A 10 m conveyor boom is built and painted as two halves, which are then joined at mid-length with hand tools. I need the plate that closes the end of each side of each half and meets its partner there: four per conveyor, 1,200 a year.

Take x outward from the lower beam's inner face and z up from its underside. The beam is a channel 80 high, 40 wide and 4 thick, open outward. Above it runs a 48 mm pipe rail with its axis at x 20, z 290. Both end square against the plate. Between beam and rail the space is free.

Sacks slide along the rail, and the belt's edge runs 22 mm inside the beam's inner face. In use the lift pulls each side of the joint apart with an estimated 5.8 kN, acting 25 mm below the beam; bending by the goods comes on top.

The plate must spread the pull of beam and rail into bolts that a spanner can reach. It is laser-cut from 8 mm S235, 56 × 318 mm, and welded to both ends. The width leaves 5 mm inside the beam and 11 mm outside it for the weld.

Three 13.5 mm holes for M12 lie 40, 135 and 240 mm above the lower edge. The lowest opens into the channel, the others into the free space above it.

The pull acts low, so I check the lowest bolt as if it held alone, with the plate set 2 mm below the beam and hinging on its top edge: 5.8 × 341 / 278 = 7.1 kN. That bolt sits 19 mm from the web, and the plate there has 72 × 8² / 6 = 768 mm³: 7,100 × 19 / 768 = 176 MPa. A 6 mm plate would reach 313 MPa and yield. Bending by the goods adds to this, so the joint is still to be load-tested.

The top is rounded to 28 mm radius, like the rail, so that no sack catches.

The part in OpenSCAD (millimetres):

```openscad
// Splice plate, drawn flat: y is the brief's z.
// x = 0 is the plate's middle, 23 mm out from the beam's inner face;
// y = 0 is its lower edge, 2 mm below the beam's underside.

$fn = 96;

SPLICE_W = 56;
SPLICE_H = 318;
SPLICE_T = 8;
SPLICE_BOLT_ZS = [40, 135, 240];
CLEAR_12 = 13.5;  // clearance hole for M12
CORNER_R = 4;

module blank() {
    difference() {
        hull() {
            for (x = [-1, 1])
                translate([x * (SPLICE_W / 2 - CORNER_R), CORNER_R])
                    circle(r = CORNER_R);
            translate([0, SPLICE_H - SPLICE_W / 2])  // round, like the rail, so that no sack catches
                circle(d = SPLICE_W);
        }
        for (z = SPLICE_BOLT_ZS)
            translate([0, z])
                circle(d = CLEAR_12);
    }
}

module plate() {
    linear_extrude(height = SPLICE_T)
        blank();
}

plate();
```
